A 0.9 kg servo motor has to sit on top of a strain-wave reducer at a robot's elbow, and this part joins them. Angles are from one common line.

Below is the reducer's flange: 79 mm across, with a 55 mm centring bore and six holes on a 71 mm circle at 0°, 60° and so on. M4 screws, heads 7 across and 4 high, go down through your part and this flange into the arm. Above is the motor: a 50 mm pilot 3 mm high, and four 5.5 mm holes on a 70 mm circle at 75°, 165°, 255° and 345°, in a flange 6 mm thick that covers some of the M4 heads. Its shaft is 30 mm long and needs at least 18 mm below your part.

The reducer's grease must stay in. The reducer brings its own O-ring, of 58 mm bore; the motor's pilot needs one of 50 × 1.5. The drive limits the motor to 0.7 N m. We build 30 a year.

The two centring diameters decide how well the motor runs in the reducer, so I turn the part from thick 6061 tube and add holes and notches on the mill. The bore is 50 mm for the motor's pilot. The spigot is 54.99 mm and 2 mm high, which leaves 0.01 mm of play in the reducer.

Thickness is 11 mm. That gives the motor's M5 screws 10 mm of thread in aluminium and leaves 19 mm of shaft below.

Four of the six M4 heads would foul the motor's flange, so all six get a notch 8.5 wide and 4.5 deep from the motor's side. The circle is so near the 79 mm rim that the notches run out through it, which also suits the cutter. 6.5 mm of metal stays under each head.

A recess 54 mm across and 1.15 deep round the bore squeezes the 1.5 mm O-ring against the motor. The lower face stays flat where the reducer's ring seals.

The model, in build123d:

```python
"""Elbow adapter."""

import math
from collections import namedtuple
from build123d import *

def polar(radius, angle, about=(0, 0)):
    return about[0] + radius * math.cos(math.radians(angle)), about[1] + radius * math.sin(math.radians(angle))


def circle(diameter, count, first=0, about=(0, 0)):
    return [polar(diameter / 2, first + k * 360 / count, about) for k in range(count)]


CLEAR = {3: 3.4, 4: 4.5, 5: 5.5, 6: 6.6, 8: 9}
LEAD_IN = 0.5  # chamfer on the rim's edges and the spigot's end
PILOT_PLAY = 0.01  # taken off the spigot (h6) that centres the part in the reducer
MOTOR_PILOT = 50
MOTOR_TURN = 210  # a joint motor against its reducer, so that their screws miss each other
Reducer = namedtuple("Reducer", "od flange bolts screw pilot body output face studs stud dowel cup")
ELBOW = Reducer(79, 8, circle(71, 6), 4, 63, 26, 48, 31, circle(27, 6, 30), 5, (19, 0), 43.2)
ADAPTER_T, ADAPTER_SPIGOT, ADAPTER_STEP, NOTCH_W, NOTCH_DEPTH = 11, 55, 2, 8.5, 4.5
SEAL_GROOVE = 1.15
MOTOR_SEAL_SEAT = 54
UP = (0, 0, 1)


def level(points, z):
    return [(x, y, z) for x, y in points]


def turned(profile):
    """A solid of revolution about z, from (radius, z) corners."""
    with BuildPart() as solid:
        with BuildSketch(Plane.XZ):
            Polygon(*profile, align=None)
        revolve(axis=Axis.Z)
    return solid.part


def sink(mouths, face, wall):
    """Cuts a round hole at each mouth of a face that looks along `face`; wall lists (radius, depth) from the mouth inward."""
    tool = turned([(0, 0), *((r, -z) for r, z in wall), *([(0, -wall[-1][1])] if wall[-1][0] else [])][::-1])
    with Locations(*(Plane(mouth, z_dir=face) for mouth in mouths)):
        add(tool, mode=Mode.SUBTRACT)


def plain(mouths, face, d, depth):
    sink(mouths, face, [(d / 2, 0), (d / 2, depth)])


def adapter_profile(unit):
    """z = 0 lies on the reducer's flange; the motor sits on z = -ADAPTER_T."""
    bore, spigot, rim, c = MOTOR_PILOT / 2, (ADAPTER_SPIGOT - PILOT_PLAY) / 2, unit.od / 2, LEAD_IN
    step, floor = MOTOR_SEAL_SEAT / 2, SEAL_GROOVE - ADAPTER_T
    return [(bore, ADAPTER_STEP), (bore, floor + 0.3), (bore + 0.3, floor), (step, floor), (step, -ADAPTER_T), (rim - c, -ADAPTER_T), (rim, c - ADAPTER_T),
            (rim, -c), (rim - c, 0), (spigot, 0), (spigot, ADAPTER_STEP - c), (spigot - c, ADAPTER_STEP)]


ADAPTER_BOLTS = circle(70, 4, 45 + MOTOR_TURN)

with BuildPart() as adapter:
    add(turned(adapter_profile(ELBOW)))
    plain(level(ADAPTER_BOLTS, 0), UP, 5, ADAPTER_T)  # M5
    plain(level(ELBOW.bolts, 0), UP, CLEAR[ELBOW.screw], ADAPTER_T)
    with BuildSketch(Plane.XY.offset(-ADAPTER_T)):  # room for the screws' heads under the motor's flange
        with PolarLocations(ELBOW.bolts[0][0] + NOTCH_W / 2, len(ELBOW.bolts)):
            SlotCenterToCenter(NOTCH_W, NOTCH_W)
    extrude(amount=NOTCH_DEPTH, mode=Mode.SUBTRACT)

result = adapter.part
```
